Under each arm of a toy quadcopter sits a strip of white LEDs that makes it visible from below at dusk. Your part carries the strip, lets its light out and shields it from below.

Datum: middle of the strip, x along the arm, z = 0 at the lower edge of the arm's fairing. Two bosses end there, at (±12, 7.2), and take 1.7 mm screws from below. The strip is 64 x 6 x 0.8 mm with its LEDs facing down and its underside at z = -2.2. It is held from above by 1.4 mm screws at (±24, 0). Its leads arrive from above at x = -29.5. On two of the four arms the bosses lie on the other side, so the same cover goes on turned by half a turn and the leads arrive at its x = 29.5.

Expect knocks from grass and stones in landings, and air up to 35 °C. We need 200,000 a year.

It must be clear and survive stones, so polycarbonate rather than brittle acrylic, injection moulded.

The shape is a trough 72 mm long, 10 mm wide and 6.2 mm deep with a wall of 1.15 mm. That leaves 2.85 mm between the strip and the trough's floor for the LEDs. Rounded ends, a 2.2 mm radius along the bottom and sides leaning 4 degrees let it slide over grass and leave the mould easily.

Two 3.2 mm bosses rise from the floor to z = -2.2 and carry the strip, so strip and cover go on as one unit. A flange 1 mm wider all round stiffens the trough's edge. Two tabs carry it out to the fairing's bosses at y = 7.2, outside the trough, so cover and strip also come off as one unit.

CAD program (CadQuery, mm):

```python
"""Light cover."""

import cadquery as cq

DRAFT = 0.6
PILOT = {1.4: 1.1, 1.7: 1.35, 2: 1.6}  # for thread-forming screws
CLEAR = {1.4: 1.6, 1.7: 1.9, 2: 2.2}
BOSS = {1.4: 3.2, 1.7: 3.8, 2: 4.4}
COVER_LENGTH = 72
COVER_WIDTH = 10
COVER_DEPTH = 6.2
COVER_WALL = 1.15
COVER_SCREWS, COVER_SCREW_V = 24, 7.2
STRIP, STRIP_HOLES, STRIP_Z = (64, 6, 0.8), 48, -1.4  # light strip


def cover_trough(wall=0.0):
    return (
        cq.Workplane("XY")
        .slot2D(COVER_LENGTH - 2 * wall, COVER_WIDTH - 2 * wall)
        .extrude(COVER_DEPTH - wall, taper=4)
        .faces(">Z")
        .edges()
        .fillet(2.2 - wall)
        .rotate((0, 0, 0), (1, 0, 0), 180)
    )


flange = (
    cq.Workplane("XY")
    .slot2D(COVER_LENGTH + 2, COVER_WIDTH + 2)
    .extrude(-COVER_WALL)
    .pushPoints([(x, COVER_SCREW_V / 2) for x in (-COVER_SCREWS / 2, COVER_SCREWS / 2)])
    .slot2D(COVER_SCREW_V + 4.4, 4.4, 90)
    .extrude(-COVER_WALL)
    .pushPoints([(x, COVER_SCREW_V) for x in (-COVER_SCREWS / 2, COVER_SCREWS / 2)])
    .circle(CLEAR[1.7] / 2)
    .cutThruAll()
)

bosses = (
    cq.Workplane("XY", origin=(0, 0, COVER_WALL - COVER_DEPTH))
    .rarray(STRIP_HOLES, 1, 2, 1)
    .circle(BOSS[1.4] / 2)
    .extrude(STRIP_Z - STRIP[2] - (COVER_WALL - COVER_DEPTH), taper=DRAFT)
)

pilots = (
    cq.Workplane("XY")
    .rarray(STRIP_HOLES, 1, 2, 1)
    .circle(PILOT[1.4] / 2)
    .extrude(-COVER_DEPTH)
)

cover = (
    flange.union(cover_trough())
    .cut(cover_trough(COVER_WALL))
    .union(bosses)
    .cut(pilots)
)

result = cover
```
